An optical encoder at the back of a motor needs a watertight cover that also carries its cable receptacle. Measured rearward from the joint face, with y up, the housing offers a 78 mm register bore, an O-ring of 82 mm bore and 1.5 mm cord in its own face groove, and M3 threads at (27, 41) and its three quarter turns. Inside, the encoder is 58 mm across, and its wire loops reach 24 mm back and 32 mm from the axis. The heads of its three fixing screws reach 36.3 mm from the axis and end 1.5 mm in front of the joint face. The receptacle points up, centred 11 mm behind the joint. It has a 20.6 mm square flange, M2.5 screws 15.6 mm apart, a tail 12 mm across and 5 mm deep, and a ring gasket 17.4 by 13.4 by 1 mm that works at 0.8 mm. The cable's shield must be earthed to the cover by an M4 screw. The air inside reaches about 95 °C. We need 6,000 a year.

The cover must seal, shield the electronics and hold small threads, which suits die-cast A380. One slide forms the receptacle's hole; everything else draws along the axis.

The room starts at radius 37 and ends 24.5 mm back, just past the wire loops. The side wall is about 3 mm and the end wall 2.5 mm. A turned spigot, 2.5 mm long with 0.08 mm of play, centres the cap, and its flat joint face closes the O-ring's groove metal to metal. Four lugs, 4.5 mm thick, put the screws outside the ring.

The receptacle sits on a flat pad blended into the barrel. Its gasket lies in an 18 mm pocket, 0.8 mm deep, so the flange seats on metal and the squeeze does not depend on how hard the screws are turned. Inside, a boss with a faced, blind M4 thread takes the shield's tag without piercing the wall.

The part in CadQuery (millimetres):

```python
"""Encoder cap."""

import math
import cadquery as cq

FLANGE = 180
HALF = FLANGE / 2
FRAME_AT = 22
FRAME_L = 89
QUARTERS = (0, 90, 180, 270)
LEAD_IN = 0.5
CLEAR = {2.5: 2.9, 3: 3.4, 4: 4.5, 8: 9}
PITCH = {2.5: 0.45, 3: 0.5, 4: 0.7, 5: 0.8, 8: 1.25}
TAP_DRILL = {2.5: 2.05, 3: 2.5, 4: 3.3, 5: 4.2, 8: 6.8}
BRACKET_AT = FRAME_AT + FRAME_L
DIE_STOCK, DIE_DRAFT, CORE_DRAFT = 0.6, 1.5, 3
SEAT_L, SEAT_R = 46, 45
LUG_SCREW_XY, LUG_X, LUG_Y, LUG_CORNER = (27, 41), (18, 31), (27, 45), 3.5
WELL_D = 78
EARTH_BOSS_D = 9
EARTH_SPOT = 12
CAP_AT, CAP_L, CAP_R, CAP_EDGE, CAP_FLANGE_T = BRACKET_AT + SEAT_L, 27, (40, 39.3), 2, 4.5
PAD_W, PAD_TOP, PAD_BLEND = 22.5, 48.8, 3
CAP_SPIGOT_L, CAP_SPIGOT_PLAY, CAP_ROOM_R, CAP_END_T, PAD_HOLE, PAD_TAP_DEEP = 2.5, 0.08, 37, 2.5, 12.6, 6.5
PAD_POCKET = 18
SHIELD_XY, SHIELD_FACE, SHIELD_TAP_DEEP = (-20, 20), 15.5, 7.5  # a boss that earths the encoder cable's shield
GASKET_SQUEEZED = 0.8
SIGNAL_AT = 168
SIGNAL_HOLES = 15.6


def lean(depth, degrees):
    return depth * math.tan(math.radians(degrees))


def polar(r, degrees):
    return r * math.cos(math.radians(degrees)), r * math.sin(math.radians(degrees))


def turned(xy, degrees):
    return polar(math.hypot(*xy), math.degrees(math.atan2(xy[1], xy[0])) + degrees)


def pinwheel(xy):
    return [turned(xy, a) for a in QUARTERS]


def outline(points):
    """A sketch through the points; a third number rounds that corner."""
    corners = [p[:2] for p in points]
    sketch = cq.Sketch().polygon([*corners, corners[0]])
    for x, y, *radius in points:
        if radius:
            sketch = sketch.vertices(cq.selectors.NearestToPointSelector((x, y, 0))).fillet(radius[0]).reset()
    return sketch


def section(*points):
    """Half a section, as (radius, z), revolved about the z axis."""
    return cq.Workplane("XZ").placeSketch(outline(points)).revolve(360, (0, 0, 0), (0, 1, 0))


def cone(r, z):
    """A cone from the radius r[0] at z[0] to r[1] at z[1]."""
    return section((0, z[0]), (r[0], z[0]), (r[1], z[1]), (0, z[1]))


def tapped(d, deep):
    """The room of a blind thread that runs from z = 0 down, with its core hole and the drill's point."""
    r, core = TAP_DRILL[d] / 2, drill_depth(d, deep)
    return section((0, 0), (d / 2, 0), (d / 2, -deep), (r, -deep), (r, -core), (0, -core - lean(r, 20)))


def core_pin(drill, face, way):
    """The die's short pin that starts a drilled hole in the face at that z."""
    r = drill / 2 - 0.15
    return cone((r, r - lean(6 * r, 2)), (face, face + way * round(5.5 * r, 1)))


def drill_depth(d, deep):
    return deep + 2 * PITCH[d]


def cap_lug(z):
    """One of the four screw lugs that housing and cap share, narrowing from z[0] to z[1]."""
    width, length = LUG_X[1] - LUG_X[0], LUG_Y[1] - LUG_Y[0]
    height = z[1] - z[0]
    inset = lean(height, DIE_DRAFT)
    foot = cq.Sketch().rect(width, length).vertices().fillet(LUG_CORNER).reset()
    top = cq.Sketch().rect(width - 2 * inset, length - 2 * inset).vertices().fillet(LUG_CORNER - inset).reset()
    return (
        cq.Workplane("XY", origin=(sum(LUG_X) / 2, sum(LUG_Y) / 2, z[0]))
        .placeSketch(foot, top.moved(cq.Location((0, 0, height))))
        .loft(ruled=True)
    )


PAD_MID = SIGNAL_AT - CAP_AT
PAD_END = PAD_MID + PAD_W / 2


def pad_section(z):
    """The pad under the encoder receptacle at that depth, with its sides blended into the barrel."""
    slope = lean(PAD_END - z, DIE_DRAFT)
    half, barrel = PAD_W / 2 + slope, CAP_R[1] + slope
    root, toe = ((x, math.sqrt(barrel**2 - x**2)) for x in (half, half + 2 * PAD_BLEND))
    side = [(toe[0], CAP_ROOM_R - 10), toe, (*root, PAD_BLEND), (half, PAD_TOP + DIE_STOCK + slope)]
    return outline([*side, *[(-x, *rest) for x, *rest in side[::-1]]]).moved(cq.Location((0, 0, z)))


def cap_skin():
    """The encoder cap's outside as cast, still solid."""
    joint, rim = -DIE_STOCK, WELL_D / 2 + DIE_STOCK
    skin = section(
        (0, joint - CAP_SPIGOT_L),
        (rim, joint - CAP_SPIGOT_L),
        (rim + 0.3, joint),
        (SEAT_R, joint),
        (SEAT_R - 0.2, CAP_FLANGE_T - 0.5, 0.8),
        (CAP_R[0], CAP_FLANGE_T - 0.5, 1),
        (CAP_R[1], CAP_L, CAP_EDGE),
        (0, CAP_L),
    )
    lug = cap_lug((joint, CAP_FLANGE_T))
    for a in QUARTERS:
        skin = skin.union(lug.rotate((0, 0, 0), (0, 0, 1), a))
    return skin.union(cq.Workplane("XY").placeSketch(pad_section(joint), pad_section(PAD_END)).loft(ruled=True))


def cap_room():
    mouth, end = -DIE_STOCK - CAP_SPIGOT_L, CAP_L - CAP_END_T
    boss = cone((EARTH_BOSS_D / 2, EARTH_BOSS_D / 2 + lean(end - SHIELD_FACE, CORE_DRAFT)), (SHIELD_FACE - DIE_STOCK, end))
    pin = core_pin(TAP_DRILL[4], SHIELD_FACE - DIE_STOCK, 1)
    return (
        section((0, mouth), (CAP_ROOM_R, mouth), (CAP_ROOM_R - lean(end - mouth, 2), end, 1.5), (0, end))
        .cut(boss.translate((*SHIELD_XY, 0)))
        .union(pin.translate((*SHIELD_XY, 0)))
    )


def pad_room():
    """The hole for the encoder receptacle, which a slide forms."""
    return (
        cone((PAD_HOLE / 2 + 0.5, PAD_HOLE / 2 - 0.4), (PAD_TOP + 2, CAP_ROOM_R - 4))
        .rotate((0, 0, 0), (1, 0, 0), -90)
        .translate((0, 0, PAD_MID))
    )


def cap_casting():
    return cap_skin().cut(cap_room()).cut(pad_room())


CAP_SPIGOT = [((WELL_D - CAP_SPIGOT_PLAY) / 2 - inset, z) for inset, z in ((LEAD_IN, -CAP_SPIGOT_L), (0, LEAD_IN - CAP_SPIGOT_L), (0, 0))]

cap = cap_casting().cut(section((0, -CAP_SPIGOT_L), *CAP_SPIGOT, (HALF, 0), (HALF, -CAP_L), (0, -CAP_L)))
cap = cap.copyWorkplane(cq.Workplane("XY", origin=(0, 0, CAP_L))).pushPoints(pinwheel(LUG_SCREW_XY)).hole(CLEAR[3])

shield = (*SHIELD_XY, SHIELD_FACE)
cap = cap.cut(cq.Workplane("XY", origin=shield).circle(EARTH_SPOT / 2).extrude(-1))
cap = cap.cut(tapped(4, SHIELD_TAP_DEEP).rotate((0, 0, 0), (1, 0, 0), 180).translate(shield))

pad_plane = cq.Plane(origin=(0, PAD_TOP, PAD_MID), xDir=(1, 0, 0), normal=(0, 1, 0))
cap = cap.cut(cq.Workplane(pad_plane).rect(PAD_W + 4, 2 * PAD_W).extrude(CAP_END_T))
cap = cap.cut(cq.Workplane(pad_plane).circle(PAD_POCKET / 2).extrude(-GASKET_SQUEEZED))
signal_tap = tapped(2.5, PAD_TAP_DEEP).rotate((0, 0, 0), (1, 0, 0), -90)
for x in (-SIGNAL_HOLES / 2, SIGNAL_HOLES / 2):
    for z in (-SIGNAL_HOLES / 2, SIGNAL_HOLES / 2):
        cap = cap.cut(signal_tap.translate((x, PAD_TOP, PAD_MID + z)))

result = cap
```
